- Job: stop a pivot pin of a firefighting robot's lift from turning, and carry the cover that keeps the pin in.
- Datum: the pin's axis and the outer face of the 12 mm steel cheek plate it passes through.
- Fixing: the part is welded to that face of the cheek.
- Pin head: 60 mm diameter, 10 mm thick, lying on the cheek, with one flat 26.5 mm from the axis, facing forward.
- Cover: 110 mm diameter, 8 mm thick, held by six M8 × 16 screws on a radius of 42 mm, the first one straight ahead. It must clamp flat over the pin head.
- Load: the pin carries up to 53 kN in greased bronze, which drags it round with about 130 N m, in both directions.
- The head must not rattle in its seat.
- Environment: outdoors, water and foam; the cover comes off for service.
- Quantity: 240 a year.

The pin's flat does the locking, so the part is a flat ring with a matching D-shaped opening. I cut it by laser from 10 mm stainless 304: as thick as the pin head, so the cover lies on both, and with threads that don't rust when the cover comes off.

The opening has 0.5 mm of play on the radius and at the flat, so the pin drops in without fitting. Left open, that play would let the head rock 2 degrees each way and bear on the flat's corner alone, 14 mm off centre. A strip 5 mm wide and 10 mm deep beside it has its middle at 11.5 mm, so 130 N m press there with 11.3 kN. That is 226 MPa, over the yield of 304 at about 210 MPa, so the corner would be crushed.

So a stainless shim of 28 × 10 mm, 0.5 mm thick or as the gap needs, is tapped in tight between the two flats, where the cover keeps it. It stops the rocking and spreads the push over half the flat, 14 mm long, at 133 MPa on average. An M5 set screw run in radially at 30 degrees, midway between two cover screws, wouldn't do. It would point at the pin's axis and hold by friction alone: 4 kN at 0.15, on the head's radius of 30 mm and the pin's of 25 mm, hold 33 of the 130 N m. Its thread would also break into the flat's corner, at 28 degrees. The outside follows the cover at 110 mm, which leaves 9 mm of metal outside the M8 threads and 7.5 mm inside.

CAD program (build123d, mm):

```python
"""Cap ring."""

from math import cos, radians, sin
from build123d import *

CAP_D = 110
CAP_RING_T = 10
CAP_SCREW_R = 42
CAP_SCREWS = 6
PIN_HEAD_R = 30
PIN_FLAT = 26.5


def holes(points, d, mode=Mode.SUBTRACT):
    with Locations(*[tuple(p) for p in points]):
        Circle(d / 2, mode=mode)


def around(r, count, start=0, centre=(0, 0)):
    return [(centre[0] + r * cos(radians(start + 360 * k / count)), centre[1] + r * sin(radians(start + 360 * k / count))) for k in range(count)]


def disc(d, t, bore=0, pattern=(), hole=0):
    with BuildPart() as plate:
        with BuildSketch():
            Circle(d / 2)
            if bore:
                Circle(bore / 2, mode=Mode.SUBTRACT)
            if pattern:
                holes(pattern, hole)
        extrude(amount=t)
    return plate.part


with BuildPart() as ring:  # its opening has a flat for the pin's head; a shim between the two flats takes up the play
    add(disc(CAP_D, CAP_RING_T, 0, around(CAP_SCREW_R, CAP_SCREWS), 8))
    with BuildSketch():
        Circle(PIN_HEAD_R + 0.5)
        with Locations((PIN_FLAT + 0.5, 0)):
            Rectangle(CAP_D, CAP_D, align=(Align.MIN, Align.CENTER), mode=Mode.SUBTRACT)
    extrude(amount=CAP_RING_T, mode=Mode.SUBTRACT)

result = ring.part
```
